A robot's clear hood turns on two friction hinges. This pin is the axle of one and clamps its friction stack. Datum: the outer face of the upright; positive is outward.

- Upright: 12 mm aluminium plate with a 10 mm H7 bore. Disc springs sit in a recess 1.7 mm deep in its outer face.
- On the pin: the springs, a plate, the hood's bush with a 10.06 mm bore, and a fixed washer. The washer's outer face is at 11.5 mm, countersunk at 90 degrees from 10 to 13 mm.
- The springs press the stack outward with 680 N.
- An M5 screw from the upright's inner side sets the pressure and must be able to take up 1 mm of wear. A 2 mm thick washer under its head spans the bore, and the screw reaches 8 mm into the bore from the upright's inner face.
- The fixed cover's side lies at 12 mm, clear of the washer, and is held to the pin by an M5 screw that reaches 6 mm in.
- Indoor use; 400 a year.

The pin has to slide inward as the stack wears, so it can't be pressed into the upright. Its journal is 9.94 mm in diameter, an easy fit in the 10 mm bore, and stops 1.5 mm short of the upright's inner face. That is the take-up. About 8.8 mm of it stays in the bore.

A 13 mm head with a 45 degree cone sits in the washer's countersink, centres it and holds the springs' force: 680 N on 55 mm² of projected ring is 12 MPa. The head stands 0.5 mm proud of the washer, so the cover's side rests on the pin and doesn't rub.

Both ends are tapped M5, 9 mm deep inside for the adjusting screw and 7.5 mm outside for the cover's. The core hole runs right through. Around the thread, 58 mm² remains, again loaded to 12 MPa.

It is turned from free-cutting stainless bar, with journal and head in one chucking so that they run true to each other.

The part in build123d (millimetres):

```python
"""Pivot pin."""

from build123d import *

UP = (0, 0, 1)
DOWN = (0, 0, -1)
HANG = (Align.CENTER, Align.CENTER, Align.MAX)
CUT = Mode.SUBTRACT
PITCH = {2: 0.4, 2.5: 0.45, 3: 0.5, 4: 0.7, 5: 0.8, 6: 1}
LEAD_IN = 0.4
INNER = 242
OUTER = 254
HOOD_HALF = 262
CHEEK_T = 5
PIN_D = 10
PIN_HEAD_D = 13
PIN_TAKE_UP = 1.5
BUSH_SPIGOT = CHEEK_T + 1
THRUST_T = 2.5
THRUST_X = HOOD_HALF - CHEEK_T + BUSH_SPIGOT
COVER_HALF = 269
COVER_T = 3


def facing(out, points, datum=Location()):
    """A place at each point, with its z along out."""
    return [datum * Location(Plane(p, z_dir=out)) for p in points]


def holes(out, points, d, depth):
    """Holes from points on the face that looks along out."""
    with Locations(*facing(out, points)):
        Cylinder(d / 2, depth, align=HANG, mode=CUT)


def outline(plane, corners):
    """A polygon on a plane; a third number rounds its corner."""
    with BuildSketch(plane) as sketch:
        area = sum(a[0] * b[1] - a[1] * b[0] for a, b in zip(corners, [*corners[1:], corners[0]]))
        Polygon(*[c[:2] for c in (corners if area > 0 else corners[::-1])], align=None)
        for u, v, radius in (c for c in corners if len(c) == 3):
            fillet(sketch.vertices().sort_by_distance((u, v, 0))[0], radius)
    return sketch.sketch


def turned(*profile):
    """Revolves (radius, z) corners about z."""
    revolve(outline(Plane.XZ, profile), Axis.Z)


r, head, seat = PIN_D / 2 - 0.03, PIN_HEAD_D / 2, THRUST_X + THRUST_T - OUTER
low, top = INNER + PIN_TAKE_UP - OUTER, COVER_HALF - COVER_T - OUTER
with BuildPart() as pin:
    turned((0, low), (r - LEAD_IN, low), (r, low + 0.7), (r, seat + r - head), (head, seat), (head, top), (0, top))
    holes(UP, [(0, 0, top)], 5 - PITCH[5], top - low)
    holes(UP, [(0, 0, top)], 5, 7.5)
    holes(DOWN, [(0, 0, low)], 5, 9)

result = pin.part
```
